This part anchors a six-axis welding arm and carries its first turning joint, J1. Datum: J1's axis at the mounting face, x forward, sizes in mm.

- Below: a stand with four M16 threads on a 250 square.
- Above: the J1 reducer, 176 across, seated at height 210 with six M12 on a 140 circle. Its 222 case turns from 219 up.
- On the axis: a cable pipe with a 55 spigot, its flange seated at 200 on four M4 (68 circle).
- Behind, at x = −96: a connector plate with M5 screws at (±84, 37), (±68, 115) and (±51, 182). It needs an opening 137 wide at height 56, 117 at 102 and 83 at 171.
- In front: a stop block at x = 126, height 213, on two M10, 42 apart. It pushes up to 10 kN sideways.

Peaks: 1,225 N m of twist, about 1,150 N m of tilt. Dusty hall; 300 a year.

The joint needs a stiff, hollow stand with openings below and behind. At 300 a year I sand-cast it in grey iron and mill the faces.

The walls are about 8 mm thick in front, 10 at the sides and 9 to 12 behind. They lean inward toward the top, so the pattern draws everywhere but under the nose. The main core leaves through the open underside. Under the reducer the deck is 20 mm thick, which gives the M12 bolts 1.5 d of thread. A recess 176 across and 3 deep centres the reducer, and an O-ring groove lies inside its bolt circle. The top ends at 213, 6 below the turning case.

The foot is 283 square and 16 thick. Tilting pulls hardest when the arm leans over a corner, as the bolts lie 0.354 m apart on the diagonal: about 1,150 / 0.354 = 3.2 kN on one M16, which is little. The rear is milled flat at x = −96 round a tapering window. A thick nose rises in front to carry the stop block's threads. It overhangs the wall below it by about 5 mm in front and more at its corners, so a small outside core must shape its underside.

The part in CadQuery (millimetres):

```python
"""Base."""

import math
import cadquery as cq

DRAFT = math.tan(math.radians(1.2))
STOCK = 3  # on a casting's machined faces


def mirrored(half):
    """Corners (u, v, radius) of one half, and their images across v = 0."""
    return [*half, *((u, -v, r) for u, v, r in reversed(half))]


def oblong(u0, u1, v0, v1, r):
    return [(u0, v0, r), (u1, v0, r), (u1, v1, r), (u0, v1, r)]


J1_CARRIER = 176
J1_GROOVE = 104
GROOVE_W = 3
GROOVE_DEPTH = 1.6
FOOT, FOOT_T, BASE_WALL, DECK_Z, NOSE_PAD_Z, BASE_SHOULDER, BASE_H, J1_FACE = 141.5, 16, 8, 190, 182, 207, 213, 210
FOOT_PLAN = mirrored([(FOOT, FOOT, 16), (55, FOOT, 8), (40, 130, 8), (-45, 130, 8), (-60, FOOT, 8), (-FOOT, FOOT, 16)])
BASE_LOW = mirrored([(139, 62, 30), (32, 127, 60), (-72, 127, 30), (-101, 100, 12)])
BASE_HIGH = mirrored([(135, 16, 14), (32, 103, 60), (-50, 103, 50), (-97, 62, 12)])
BASE_LOW_Z = 8
REAR_X = -96
REAR_WINDOW = [(-72, 44), (72, 44), (42, 176), (-42, 176)]
REAR_SCREWS = [(s * y, z) for y, z in ((84, 37), (68, 115), (51, 182)) for s in (-1, 1)]
PIPE_D = 55
PIPE_FLANGE_Z = 200
J1_STOP_R = 126
J1_STOP_HALF = 32


def outline(z, corners):
    """A closed wire at height z, through corners (u, v, radius)."""
    spots, bends, edges = [cq.Vector(u, v, z) for u, v, _ in corners], [], []
    for k, (here, corner) in enumerate(zip(spots, corners)):
        back = (spots[k - 1] - here).normalized()
        on = (spots[(k + 1) % len(spots)] - here).normalized()
        r, half = corner[2], back.getAngle(on) / 2
        bends.append([
            here + back * (r / math.tan(half)),
            here + (back + on).normalized() * (r / math.sin(half) - r),
            here + on * (r / math.tan(half)),
        ])
    for bend, following in zip(bends, bends[1:] + bends[:1]):
        edges.append(cq.Edge.makeThreePointArc(*bend))
        if (following[0] - bend[-1]).Length > 1e-6:
            edges.append(cq.Edge.makeLine(bend[-1], following[0]))
    return cq.Wire.assembleEdges(edges)


def grown(corners, by):
    """The outline moved outward on all sides."""
    spots = [cq.Vector(u, v, 0) for u, v, _ in corners]
    sense = math.copysign(1, sum(a.cross(b).z for a, b in zip(spots, spots[1:] + spots[:1])))
    out = []
    for k, (here, corner) in enumerate(zip(spots, corners)):
        a = (here - spots[k - 1]).normalized()
        b = (spots[(k + 1) % len(spots)] - here).normalized()
        moved = here + cq.Vector(a.y + b.y, -a.x - b.x, 0) * (sense * by / (1 + a.dot(b)))
        r = corner[2] + math.copysign(1, sense * a.cross(b).z) * by
        out.append((moved.x, moved.y, max(r, 1)))
    return out


def blend(sections, edge=0):
    """A ruled loft through sections (z, corners); edge rounds the last one."""
    solid = cq.Workplane(obj=cq.Solid.makeLoft([outline(z, corners) for z, corners in sections], True))
    return solid.edges(">Z").fillet(edge) if edge else solid


def drafted(start, end, corners, edge=0):
    return blend([(start, corners), (end, grown(corners, -DRAFT * (end - start)))], edge)


def coved(casting, boss, r):
    """Adds a boss and blends it into the casting."""
    joined = casting.union(boss)
    old = cq.Compound.makeCompound(casting.edges().vals() + boss.edges().vals())
    seam = joined.edges().filter(
        lambda e: old.distance(cq.Vertex.makeVertex(*e.positionAt(0.5).toTuple())) > 1e-3
    )
    return seam.fillet(r)


def spun(profile):
    """A solid of revolution about z through corners (diameter, z)."""
    return cq.Workplane("XZ").polyline([(d / 2, z) for d, z in profile]).close().revolve(360, (0, 0), (0, 1))


def base_skin():
    skin = drafted(-STOCK, FOOT_T, FOOT_PLAN, edge=2)
    skin = coved(skin, blend([(BASE_LOW_Z, BASE_LOW), (BASE_SHOULDER, BASE_HIGH)], edge=6), 6)
    skin = coved(skin, spun([(0, DECK_Z), (186, DECK_Z), (184, BASE_H + STOCK), (0, BASE_H + STOCK)]), 3)
    pad = oblong(100, 141, -J1_STOP_HALF - 2, J1_STOP_HALF + 2, 5)
    skin = skin.union(
        blend([(140, oblong(100, 133, -22, 22, 5)), (NOSE_PAD_Z, pad), (BASE_H + STOCK, grown(pad, -0.7))])
    )
    for side in (-1, 1):
        skin = skin.union(drafted(8, 68, oblong(-99, -78, side * 98 - 10, side * 98 + 10, 7), edge=5))
    return skin


def base_room():
    low, high = (
        [(max(x, REAR_X + wall), y, r) for x, y, r in grown(plan, -BASE_WALL)]
        for plan, wall in ((BASE_LOW, 9), (BASE_HIGH, 12))
    )
    return blend([(-STOCK, low), (DECK_Z, high)], edge=3)


base = base_skin().cut(base_room())

# machined faces
base = base.cut(cq.Workplane("XY").rect(1800, 1800).extrude(-30))
base = base.cut(cq.Workplane("XY", origin=(0, 0, BASE_H)).rect(1800, 1800).extrude(30))
base = base.cut(cq.Workplane("XY").box(30, 300, 208, centered=(False, True, False)).translate((REAR_X - 30, 0, 22)))

# rear window
base = base.cut(
    cq.Workplane("YZ", origin=(REAR_X, 0, 0)).polyline(REAR_WINDOW).close().extrude(14).edges("|X").fillet(10)
)

# reducer seat, pipe flange seat and pipe bore
base = base.cut(
    spun([
        (0, BASE_H),
        (J1_CARRIER + 1, BASE_H),
        (J1_CARRIER, BASE_H - 0.5),
        (J1_CARRIER, J1_FACE),
        (80, J1_FACE),
        (80, PIPE_FLANGE_Z),
        (PIPE_D, PIPE_FLANGE_Z),
        (PIPE_D, BASE_H - 25),
        (0, BASE_H - 25),
    ])
)
base = base.cut(
    cq.Workplane("XY", origin=(0, 0, J1_FACE))
    .circle(J1_GROOVE / 2)
    .circle(J1_GROOVE / 2 - GROOVE_W)
    .extrude(-GROOVE_DEPTH)
)

# M16 clearance holes in the foot
base = base.cut(cq.Workplane("XY").rarray(250, 250, 2, 2).circle(18 / 2).extrude(FOOT_T))

# M12 carrier bolts, M4 pipe screws, M5 rear screws
base = base.cut(
    cq.Workplane("XY", origin=(0, 0, J1_FACE)).polarArray(140 / 2, 30, 360, 6).circle(12 / 2).extrude(DECK_Z - J1_FACE)
)
base = base.cut(
    cq.Workplane("XY", origin=(0, 0, PIPE_FLANGE_Z))
    .polarArray(68 / 2, 45, 360, 4)
    .circle(4 / 2)
    .extrude(DECK_Z - PIPE_FLANGE_Z)
)
base = base.cut(cq.Workplane("YZ", origin=(REAR_X, 0, 0)).pushPoints(REAR_SCREWS).circle(5 / 2).extrude(13))

# M10 blind threads for the J1 stop
stop_thread = spun([
    (0, 0),
    (10, 0),
    (10, -21),
    (8.5, -21),
    (8.5, -24),
    (0, -24 - 8.5 / 2 / math.tan(math.radians(59))),
])
for y in (-21, 21):
    base = base.cut(stop_thread.translate((J1_STOP_R, y, BASE_H)))

result = base
```
